In a 2800 bar water swivel, a plastic seal ring, 5 x 8 x 6 mm, runs on a turning stem of 4.97 mm. Your part screws in under the ring and stops the pressure from pushing it out. The load is 280 MPa on the ring's area, 8.6 kN.

Zero is the ring's lower face, up positive. The housing above has an 8 mm bore that ends at -3, in a flat step. Below the step is a 14.4 mm relief down to -6, then an M14 x 1.5 thread down to -13. The part must not stand out of the thread's mouth.

The stem turns at about 1,250 rpm in the middle and may touch, with only leaking water as a lubricant. Seals are changed in the field with hand tools. Sixty swivels a year, one in each.

The ring creeps into any gap beneath it, so the part fits closely on both sides: 5.02 mm round the 4.97 mm stem, and a 7.98 mm nose in the 8 mm bore. The stem may touch at that clearance, so the part is phosphor bronze, which runs against steel with little lubrication.

The nose is 3 mm long. Below it a shoulder of 11.8 mm meets the housing's step, so screwing the part home always puts the ring at the same height. The M14 thread carries the 8.6 kN: about 5.7 mm of full thread, half of it metal, at 13 mm is 116 mm², and 110 mm² without what the driver's slot cuts away, or 78 MPa of shear. The nose bears the same load on 30.2 mm², or about 285 MPa of compression. The bar must therefore be hard-drawn, with a proof stress of at least 380 MPa: cast phosphor bronze yields at about 170 MPa, and the nose would swell onto the stem.

Only the upper 6 mm of the bore is close; below, it opens to 6 mm. A 3 x 2 mm slot across the lower face takes a driver, and that face stays 0.5 mm inside the housing. Bore, nose and thread are cut from bar in one chucking, because they must be concentric.

CAD program (CadQuery, mm):

```python
"""Seal seat. Screws into the housing (the inlet), under the seal ring. The ring's lower face, the brief's zero, lies at z = 219 here."""

import cadquery as cq

INLET_NOSE = 206
PILOT_TOP = 216
SEAT_TOP = 219
SEAL_D = 8
STEM_D = 5
PORT_THREAD = 14
SEAT_BORE, SEAT_LOW, SEAT_NECK, SEAT_SLOT = STEM_D + 0.02, INLET_NOSE + 0.5, PILOT_TOP - 3, (3, 2)

wide, deep = SEAT_SLOT
seat = (
    cq.Workplane("XY", origin=(0, 0, SEAT_LOW))
    .circle(PORT_THREAD / 2)
    .extrude(SEAT_NECK - SEAT_LOW)
    .faces(">Z")
    .chamfer(0.8)
    .faces(">Z")
    .workplane()
    .circle(11.8 / 2)
    .extrude(PILOT_TOP - SEAT_NECK)
    .faces(">Z")
    .workplane()
    .circle((SEAL_D - 0.02) / 2)
    .extrude(SEAT_TOP - PILOT_TOP)
    .faces(">Z")
    .workplane()
    .hole(SEAT_BORE)
    .faces("<Z")
    .workplane(origin=(0, 0, SEAT_LOW))
    .hole(STEM_D + 1, SEAT_NECK - SEAT_LOW)
    .faces("<Z")
    .workplane(origin=(0, 0, SEAT_LOW))
    .rect(2 * PORT_THREAD, wide)
    .cutBlind(-deep)
)

result = seat
```
